- Ties the two side members of a robot's base together and carries two table slides; 900 a year.
- Datum: x from the middle, y from the bar's centre line, z up from the bench.
- Side members: inner faces at x ±310, with 6.6 mm holes at z 97 and 112 and 4 mm dowel holes at y ±6, z 104.5.
- Slide beds, 102 mm wide, centred on x ±155, undersides at z 131: M4 screws 38.3 mm to either side of centre, a 5 mm dowel at the centre.
- Deck panels, 2 mm thick, must slide in from the rear, with their edges under the beds. Their M4 screws are at x ±70 and ±256.5.
- The member must earth the deck, through an M4 terminal on its rear face at x 283, z 116.
- Leads cross below z 90.
- Load: up to 100 N from each bed. The beds must lie in one plane.

The beds need level, accurately placed seats, and the deck must pass partly beneath them. So the top has two raised pads, 88 mm wide, at z 131, with the deck's seats 2.3 mm lower. That lets the 2 mm deck slide in with 0.3 mm of play. The pads are narrower than the beds, which cover the deck's seams.

I start from 6061-T6 flat bar, 20 mm wide and 40 mm high, standing on edge, and face it to 39.5 mm. Pads, deck seats and bed dowel holes are cut in one set-up. The jig for the end holes stands on the pads, so every bar sits at the same height.

At the lower seats the bar is 37.2 mm high, which gives 85,800 mm⁴. With 100 N from each bed and free ends, it sinks by 0.08 mm under the beds. The screwed and dowelled ends reduce that.

The bar is left bare. Anodising would insulate the deck from the earth terminal.

CAD program (CadQuery, mm):

```python
"""Cross member."""

import cadquery as cq

PITCH = {3: 0.5, 4: 0.7, 5: 0.8, 6: 1, 8: 1.25}
LEAD_IN, RUN_OUT, REAM_STOCK, REAM_RUN_OUT = 0.5, 3, 0.2, 1  # a tap's run-out is in pitches
PRESS = 0.02
BASE_W = 680
DECK_Z = 131
HALF = BASE_W / 2
SIDE_W = 30
REBATE = 4
INNER = HALF - SIDE_W
DECK_T = 2
DECK_PLAY, BED_PAD = 0.3, 88  # the deck's three panels slide in under the edges of the Y beds, which stand on pads
DECK_SEAT = DECK_Z - DECK_T - DECK_PLAY
CROSS_W = 20
CROSS_H = 39.5
CROSS_Z = (97, 112)
CROSS_DOWELS = 12
DECK_SCREW_X = 70
CROSS_EARTH_AT = (283, 116)
EDGE_V = 38.3
Y_X = 155


def pair(a, at=(0, 0)):
    return [(at[0] + i * a / 2, at[1]) for i in (-1, 1)]


def tap(body, plane, spots, m, depth):
    """Cuts blind tapped holes into a face, with the core hole running out below the thread."""
    face = body.copyWorkplane(cq.Workplane(plane))
    return (
        face.pushPoints(spots).hole(m, depth)
        .pushPoints(spots).hole(m - PITCH[m], depth + RUN_OUT * PITCH[m])
    )


def ream(body, plane, spots, d, depth, run_out=REAM_RUN_OUT):
    """Cuts blind reamed holes with a 90 degree lead-in into a face."""
    face = body.copyWorkplane(cq.Workplane(plane))
    body = face.pushPoints(spots).cskHole(d, d + 2 * LEAD_IN, 90, depth)
    if run_out:
        body = body.pushPoints(spots).hole(d - REAM_STOCK, depth + run_out)
    return body


DECK_SIDE = (Y_X + BED_PAD / 2, INNER + REBATE)
DECK_SIDE_X = sum(DECK_SIDE) / 2
DECK_SCREWS = [-DECK_SIDE_X, -DECK_SCREW_X, DECK_SCREW_X, DECK_SIDE_X]


def make_cross_member():
    """Two milled pads, at z = 0, carry the Y beds; the deck lies between and beside them. It is left bare, and earths the deck"""
    seat = DECK_SEAT - DECK_Z
    bar = (
        cq.Workplane("XY", origin=(0, 0, seat))
        .rect(2 * INNER, CROSS_W)
        .extrude(-(CROSS_H + seat))
        .pushPoints(pair(2 * Y_X))
        .rect(BED_PAD, CROSS_W)
        .extrude(-seat)
    )

    pads = cq.Plane.named("XY")
    bar = tap(bar, pads, [s for x in (-Y_X, Y_X) for s in pair(2 * EDGE_V, (x, 0))], 4, 12)
    bar = ream(bar, pads, pair(2 * Y_X), 5 - PRESS, 7.5)
    bar = tap(bar, cq.Plane.named("XY", origin=(0, 0, seat)), [(x, 0) for x in DECK_SCREWS], 4, 8)

    earth = cq.Plane.named("ZX", origin=(CROSS_EARTH_AT[0], CROSS_W / 2, CROSS_EARTH_AT[1] - DECK_Z))
    bar = tap(bar, earth, [(0, 0)], 4, 7)

    for side in (-1, 1):
        end = cq.Plane(origin=(side * INNER, 0, 0), xDir=(0, side, 0), normal=(side, 0, 0))
        bar = tap(bar, end, [(0, z - DECK_Z) for z in CROSS_Z], 6, 14)
        bar = ream(bar, end, pair(CROSS_DOWELS, (0, sum(CROSS_Z) / 2 - DECK_Z)), 4 - PRESS, 6, run_out=0)
    return bar


result = make_cross_member()
```
